Some linkages need the push rod at an odd angle to the servo, so we pack a spare output piece that accepts a rod at any angle round the shaft, up to 7 mm out. One goes in each of 200,000 sets a year.

It fits a 20-tooth spline, 4 mm over the teeth and 3.55 mm at the roots, whose top end is z = 0 and which starts at z -2.65. A 1.7 x 5 mm screw with a 3.1 mm head goes down the middle. The servo's boss, 11.8 mm across, is at z -2.8 and stays clear. On one side a 6 mm wide lobe of the same height reaches 9 mm from the shaft's middle, so it lies under the rod's path. Stall torque is 0.21 N m, which is 30 N on a rod at 7 mm. Rods are 1 to 2 mm thick, and the user decides where they go.

Any angle means a full disc. At 18.4 mm across it leaves 1.2 mm outside a 2 mm hole drilled at 7 mm radius. No holes are moulded, because the user chooses angle, radius and rod size. Plain PA6 is easy to drill and tough enough for a thumb-pressed spline.

The disc is 1.7 mm thick and sits at the top of a 5.9 mm hub, 3.8 mm high overall. That lifts it 2.4 mm above the boss, which leaves room for a rod's end underneath, while the hub itself runs 0.3 mm clear.

The spline socket is 2.5 mm deep and 0.02 mm tight, with a cone at its mouth to find the teeth. A 1.9 mm hole passes the screw, and a 3.5 mm recess takes its head.

CAD program (CadQuery, mm):

```python
"""Disc horn, drawn upside down: z runs toward the servo, and the spline's top end comes to z = 1.3."""

import math
import cadquery as cq

DRAFT = 0.6  # degrees
CHAMFER = 0.15
PUSH_GRIP = 0.02
SPLINE_D, SPLINE_ROOT_D, SPLINE_TEETH, SPLINE_L = 4, 3.55, 20, 2.5  # 20-tooth micro servo spline
HORN_H, HORN_T, HORN_HUB_D, HORN_EDGE_R, HORN_ROOT_R = 3.8, 1.7, 5.9, 0.3, 0.2
DISC_D = 18.4
HORN_RECESS_D, HORN_RECESS_H, HORN_FREE_D = 3.5, 0.5, 1.9


def polar(radius, degrees):
    return radius * math.cos(math.radians(degrees)), radius * math.sin(math.radians(degrees))


def level(z):
    return cq.Workplane("XY").workplane(offset=z)


def spline_plan(z, grip=0):
    pitch = 360 / SPLINE_TEETH
    corners = ((SPLINE_ROOT_D, -0.4), (SPLINE_D, -0.1), (SPLINE_D, 0.1), (SPLINE_ROOT_D, 0.4))
    points = [polar((d - grip) / 2, (k + share) * pitch) for k in range(SPLINE_TEETH) for d, share in corners]
    return level(z).polyline(points).close()


def horn(plate):
    """A plate with the splined hub on it; the outer face lies at z = 0."""
    hub = (
        level(HORN_T / 2)
        .circle(HORN_HUB_D / 2)
        .extrude(HORN_H - HORN_T / 2, taper=DRAFT)
        .faces(">Z")
        .edges()
        .fillet(HORN_EDGE_R)
    )
    root = cq.selectors.BoxSelector(
        (-HORN_HUB_D, -HORN_HUB_D, HORN_T - 0.1),
        (HORN_HUB_D, HORN_HUB_D, HORN_T + 0.1),
        boundingbox=True,
    )
    lead_in = cq.Solid.makeCone(
        SPLINE_ROOT_D / 2,
        SPLINE_D / 2 + CHAMFER,
        2 * CHAMFER,
        pnt=cq.Vector(0, 0, HORN_H - 2 * CHAMFER),
    )
    return (
        plate.extrude(HORN_T)
        .faces("|Z")
        .edges()
        .fillet(HORN_EDGE_R)
        .union(hub)
        .edges(root)
        .fillet(HORN_ROOT_R)
        .cut(spline_plan(HORN_H, PUSH_GRIP).extrude(-SPLINE_L))
        .cut(cq.Workplane(obj=lead_in))
        .faces("<Z")
        .workplane()
        .cboreHole(HORN_FREE_D, HORN_RECESS_D, HORN_RECESS_H)
    )


plate = cq.Workplane("XY").circle(DISC_D / 2)

result = horn(plate)
```
